A hollow rotor grips a customer's shaft with the slit end of its tail, and this piece supplies the squeeze. It turns with the rotor at up to 1,500 rpm in open air, so nothing may stick out to catch a sleeve or a cable.

Start from the bead on the tail that your face rests against. From there the tail is 69.8 mm across and runs 15 mm to its end. Six slits divide it into equal fingers. Three stainless M8 × 12 set screws, 120° apart, must each press the middle of a finger with 4.4 kN, at 7.5 mm from the bead. Their tips rest on a groove floor of 68.8 mm diameter. Your piece takes the reaction, again and again as shafts are changed, and must not spread or strip.

Keep within 110 mm diameter and the length of the tail. We need 200 a year.

Three equal forces pushing outward are best met by a closed ring: it has no joint to open, and it is balanced. It is 99 mm outside, 70 mm in the bore to slip over the tail, and 15 mm long, flush with the tail's end.

The wall follows from the screws. At 14.5 mm it gives each about 11 mm of thread, well over one diameter, and with its tip on the groove floor the screw's head end sits 3.1 mm below the surface.

Between three loads the ring bends most at the screw holes, by about 35 N·m. The section left there is 7 × 14.5 mm, so the nominal stress is about 155 MPa, hoop tension included. Annealed 304 would carry that with little in hand, and stainless screws tend to seize in it. I use 17-4PH, turned from hollow bar, drilled and tapped in a jig, then aged. Small countersinks lead the screws in, and the turned edges have 0.5 mm chamfers for hands.

CAD program (CadQuery, mm):

```python
"""Collar."""

import math

import cadquery as cq

EDGE = 0.5
COLLAR_D = 99
COLLAR_BORE = 70
COLLAR_W = 15
SCREW_D = 8
SCREW_SINK = 9.4
SCREWS = 3


def radial(diameter, station, count, start=0):
    """Even places round a diameter, each with its z axis outward."""
    planes = []
    for i in range(count):
        angle = math.radians(start + i * 360 / count)
        x, y = math.cos(angle), math.sin(angle)
        planes.append(
            cq.Plane(
                origin=(diameter / 2 * x, diameter / 2 * y, station),
                xDir=(0, 0, -1),
                normal=(x, y, 0),
            )
        )
    return planes


mouths = radial(COLLAR_D, COLLAR_W / 2, SCREWS)
collar = (
    cq.Workplane("XY")
    .circle(COLLAR_D / 2)
    .circle(COLLAR_BORE / 2)
    .extrude(COLLAR_W)
    .edges("%CIRCLE")
    .chamfer(EDGE)
)
for mouth in mouths:
    collar = collar.copyWorkplane(cq.Workplane(mouth)).cskHole(
        SCREW_D, SCREW_SINK, 90, depth=COLLAR_D / 2
    )

result = collar
```
